800,000 of these are needed a year, four for each small drone, to close the cup that holds a motor. Take the motor's axis as the origin, heights from the floor, and x pointing away from the drone. The cup's rim is at height 16.5 mm, outer radius 7.6, wall 1.0; on the outer side it dips to 14.8 over 43° each way. Below the dip a round bead runs down the cup; its top has a radius of 2.8 about (5.5, 0). Inside, four ribs 1.0 mm wide hold the motor, at ±50° and ±125° from x, and end at 15.4. A boss for a 1.4 mm screw ends at 16.5, at x = -5.8. The motor, 8 mm across, ends at 18.3 and may be 0.2 mm longer; above it come a 2.4 mm bush, 0.6 high, and a 1 mm shaft. A propeller's hub, 3.9 mm across, turns from height 20.3 upward. The motor's top must be kept from swaying, and cooling air must get in. Guards plug in with two 1.5 mm pins at (5.5, ±2.0). Knocks land on the cup below. No slides in the mould.

The cap has to steady the motor without choking it. It is an ABS moulding with a bore of 8.2 mm, in which three narrow ribs stand 7.94 mm across. They touch the 8 mm can lightly, and air passes between them.

A lip lies at height 18.8, 0.5 mm above a can of normal length, so a long one still fits. The 3.8 mm eye in it clears the bush and lets air in. The ring round the eye ends 0.35 mm below the turning hub.

On the outer side a shelf, 1.0 mm thick, fills the dip in the cup's rim and carries the two guard sockets; while they are empty, they also admit air. With a guard plugged in, air comes through the cap by the eye alone. Two lips reach 0.8 mm into the cup with 0.1 mm of play and locate the cap, so one screw is enough. Its head sits in a recess, below the propeller. Everything can be formed from above and below.

The model, in CadQuery:

```python
"""Pod cap."""

import math
import cadquery as cq

WALL = 1.0
DRAFT = 0.6  # in the bore
Z_SEAM = 16.5  # the cup's rim, on which the cap lies
POD_R = 7.6
KEEL = ((5.8, 1.5), (5.5, 2.8))  # the bead down the outer side: distance and radius, at the foot and at the top
CAP_SCREW_R, COLLAR_R, Z_CAP_RIM, Z_CAP_CONE, Z_COLLAR = 5.8, 4.55, 17.8, 18.9, 19.65
NECK_R, Z_NECK = 2.8, 19.95  # the ring under the hub
CAP_BORE, CAP_HAUNCH, CAP_EYE, CAP_RIBS = 8.2, 0.25, 3.8, 3
SHELF_ANGLE, SHELF_BACK, SHELF_R, Z_SHELF, Z_SHELF_TOP = 33, 5.05, 7.7, 14.8, 15.8
GUARD_D, GUARD_R, GUARD_ANGLE = 1.5, 5.85, 20  # sockets for a propeller guard, set a little outward to leave the collar its wall
CAN_D = 8
CAN_L = 16
Z_CAN = 2.3
Z_CAN_TOP = Z_CAN + CAN_L
Z_CAP_LIP = Z_CAN_TOP + 0.5  # cans up to 16.5 long go in
Z_HUB = 20.3
CLEAR_D = 1.6
RECESS_D = 2.45
SEAT = 0.8
Z_HEAD = Z_SEAM + SEAT  # under the screw's head


def tan(degrees):
    return math.tan(math.radians(degrees))


def polar(r, degrees):
    return r * math.cos(math.radians(degrees)), r * math.sin(math.radians(degrees))


def sector(r0, r1, a, b, z0, z1):
    """A piece of a ring about the z axis, from z0 up to z1."""
    mid = (a + b) / 2
    return (
        cq.Workplane("XY", origin=(0, 0, z0))
        .moveTo(*polar(r0, a))
        .lineTo(*polar(r1, a))
        .threePointArc(polar(r1, mid), polar(r1, b))
        .lineTo(*polar(r0, b))
        .threePointArc(polar(r0, mid), polar(r0, a))
        .close()
        .extrude(z1 - z0)
    )


bore, (bead, bead_r) = CAP_BORE / 2, KEEL[1]
section = (
    cq.Sketch()
    .polygon([
        (0, Z_SEAM), (POD_R, Z_SEAM), (POD_R - 0.2, Z_CAP_RIM), (COLLAR_R + 0.15, Z_CAP_CONE), (COLLAR_R - 0.35, Z_COLLAR),
        (NECK_R, Z_COLLAR), (NECK_R - 0.1, Z_NECK), (0, Z_NECK), (0, Z_SEAM),
    ])
    .vertices(cq.selectors.BoxSelector((bore, Z_SEAM + 0.1, -1), (POD_R, Z_NECK, 1)))
    .fillet(0.6)
)
cap = cq.Workplane("XZ").placeSketch(section).revolve(360, (0, 0, 0), (0, 1, 0))
cap = (
    cap.union(sector(1, POD_R - 0.1, -SHELF_ANGLE - 9, SHELF_ANGLE + 9, Z_SHELF, Z_SEAM))
    .cut(sector(SHELF_BACK, POD_R + 1, -SHELF_ANGLE, SHELF_ANGLE, Z_SHELF_TOP, Z_COLLAR))
    .union(sector(POD_R - 1, SHELF_R, -SHELF_ANGLE, SHELF_ANGLE, Z_SHELF, Z_SHELF_TOP))
)

# the shelf ends in a round nose, over the pod's bead
nose = cq.Workplane("XY", origin=(bead, 0, Z_SHELF)).circle(bead_r).extrude(Z_SHELF_TOP - Z_SHELF)
cap = cap.union(nose)

# the collar's bore, and the lip over the can
hollow = (
    cq.Workplane("XZ")
    .polyline([
        (0, Z_SHELF), (bore + (Z_CAP_LIP - Z_SHELF) * tan(DRAFT), Z_SHELF), (bore, Z_CAP_LIP - CAP_HAUNCH), (bore - CAP_HAUNCH, Z_CAP_LIP),
        (CAP_EYE / 2, Z_CAP_LIP), (CAP_EYE / 2, Z_HUB), (0, Z_HUB),
    ])
    .close()
    .revolve(360, (0, 0, 0), (0, 1, 0))
)
cap = cap.cut(hollow)

crest = CAN_D / 2 - 0.03  # ribs steady the can's top, and let air pass between them
rib = (
    cq.Workplane("XZ")
    .polyline([(bore + 0.2, Z_SEAM + 0.1), (crest, Z_SEAM + 0.7), (crest, Z_CAP_LIP), (bore + 0.2, Z_CAP_LIP)])
    .close()
    .extrude(WALL / 4, both=True)
)
for i in range(CAP_RIBS):
    cap = cap.union(rib.rotate((0, 0, 0), (0, 0, 1), 60 + i * 360 / CAP_RIBS))

for angle in (90, 270):  # lips inside the pod's rim
    cap = cap.union(sector(POD_R - 2 * WALL - 0.1, POD_R - WALL - 0.1, angle - 35, angle + 35, Z_SEAM - 0.8, Z_SEAM))

sockets = (
    cq.Workplane("XY", origin=(0, 0, Z_SHELF))
    .pushPoints([polar(GUARD_R, angle) for angle in (-GUARD_ANGLE, GUARD_ANGLE)])
    .circle(GUARD_D / 2)
    .extrude(Z_SHELF_TOP - Z_SHELF)
)
cap = cap.cut(sockets)

cap = (
    cap.copyWorkplane(cq.Workplane("XY", origin=(0, 0, Z_NECK)))
    .pushPoints([(-CAP_SCREW_R, 0)])
    .cboreHole(CLEAR_D, RECESS_D, Z_NECK - Z_HEAD)
)

result = cap
```
